Bottom half of a small USB hub that presses onto a toy-system baseplate. Datum: the middle of its underside, z up, cord toward -y.

Below are 4 × 5 studs, 4.88 mm across, 1.7 mm high, 8 mm apart. One of the two hubs stands on the edge of a smooth road and has only 16 of them: the four at x = 12, y = -16 to 8 are missing. The cover is 31.8 × 39.8 mm outside with 1.2 mm walls and stands at z = 3.2. The circuit board, 28 × 36 mm, lies at z = 6. Two 2.2 × 9.5 mm tapping screws at (±8, -12) come from below and pass through the board into the cover. Their heads are 4.2 mm across and 1.8 mm high, seat at z = 4.8, and must not foul the studs.

The cord's grommet, 4.4 mm high and centred at z = 13, slides up into a 4.8 mm wide notch in the cover's front wall and needs closing in from below. Thumbs press plugs down at (±8, 12). Two hubs are built a year.

The underside is that of a 4 × 5 plate, 3.2 mm thick, with a 2 mm deep socket and 6.5 mm tubes that grip the studs. Resin printing gives these faces their fit, and two pieces need no more.

The screw positions fall on two of the tubes. I raise those as 6.8 mm bosses to z = 6, where they carry the board. The heads sink up the tube bores to z = 4.8, well above the studs, and leave 1.2 mm of material to clamp on.

At the plug end a 3.2 mm post at (0, 12) supports the board when a plug is pressed on.

A lip 1.2 mm high fits inside the cover with 0.1 mm of play a side, so the screws only clamp and don't locate. At the front a 4.4 mm wide tongue rises to z = 10.8 and closes the notch under the grommet.

The model, in FreeCAD:

```python
"""Hub base."""

import FreeCAD as App
import Part
from FreeCAD import Vector

PITCH = 8
PLAY = 0.2  # an element is this much short of its pitches
PLATE_H = 3.2
BRICK_WALL = 1.5
SOCKET_H = 2
POST_D = 3.2
TUBE_D = 6.5
SLEEVE_D = 6.8  # the screws' bosses
WALL = 1.2
PIN_FREE_D = 4.7
SCREW_CLEAR_D = 2.4
HUB_STUDS = (4, 5)
HUB_PORTS = [(-PITCH, 1.5 * PITCH), (PITCH, 1.5 * PITCH)]
HUB_SCREWS = [(-PITCH, -1.5 * PITCH), (PITCH, -1.5 * PITCH)]
HUB_BOARD_Z = 6
HUB_SEAT_Z = 4.8
HUB_CORD_Z = 13
HUB_WALL_Y = (PLAY + WALL - HUB_STUDS[1] * PITCH) / 2
GROMMET = (7.4, 3.6, 4.4)
GROMMET_NECK = 4.4


def make_block(length, width, height, y=0, z=0):
    """A box centred on x = 0 and on y, standing on z."""
    return Part.makeBox(length, width, height, Vector(-length / 2, y - width / 2, z))


def make_hub_base():
    """A 4 x 5 plate's underside; two of its tubes rise as bosses and take the screws' heads."""
    wide, long = HUB_STUDS
    plate = make_block(wide * PITCH - PLAY, long * PITCH - PLAY, PLATE_H)

    # the lip that locates the cover
    lip_x = wide * PITCH - 2 * (PLAY + WALL)
    lip_y = long * PITCH - 2 * (PLAY + WALL)
    lip = make_block(lip_x, lip_y, WALL, z=PLATE_H).cut(
        make_block(lip_x - 2 * WALL, lip_y - 2 * WALL, WALL, z=PLATE_H)
    )

    # the tongue under the cord's grommet
    tongue_h = HUB_CORD_Z - GROMMET[2] / 2 - PLATE_H
    tongue = make_block(GROMMET_NECK, WALL + PLAY, tongue_h, HUB_WALL_Y + PLAY, PLATE_H)

    socket = make_block(wide * PITCH - PLAY - 2 * BRICK_WALL, long * PITCH - PLAY - 2 * BRICK_WALL, SOCKET_H)

    added = [
        Part.makeCylinder(SLEEVE_D / 2, HUB_BOARD_Z - PLATE_H, Vector(x, y, PLATE_H))
        for x, y in HUB_SCREWS
    ]
    # a post under the ports
    added.append(Part.makeCylinder(POST_D / 2, HUB_BOARD_Z - PLATE_H, Vector(0, HUB_PORTS[0][1], PLATE_H)))

    holes = []
    for i in range(wide - 1):
        for j in range(long - 1):
            pos = Vector((i - (wide - 2) / 2) * PITCH, (j - (long - 2) / 2) * PITCH, 0)
            added.append(Part.makeCylinder(TUBE_D / 2, SOCKET_H, pos))
            holes.append(Part.makeCylinder(PIN_FREE_D / 2, SOCKET_H, pos))

    body = plate.multiFuse([lip, tongue]).removeSplitter()
    body = body.cut(socket)
    body = body.multiFuse(added).removeSplitter()
    body = body.cut(holes)

    for x, y in HUB_SCREWS:
        pos = Vector(x, y, SOCKET_H)
        body = body.cut(Part.makeCone(PIN_FREE_D / 2, (PIN_FREE_D - PLAY) / 2, HUB_SEAT_Z - SOCKET_H, pos))
        body = body.cut(Part.makeCylinder(SCREW_CLEAR_D / 2, PITCH, pos))
    return body.removeSplitter()


result = make_hub_base()
Part.show(result)
```
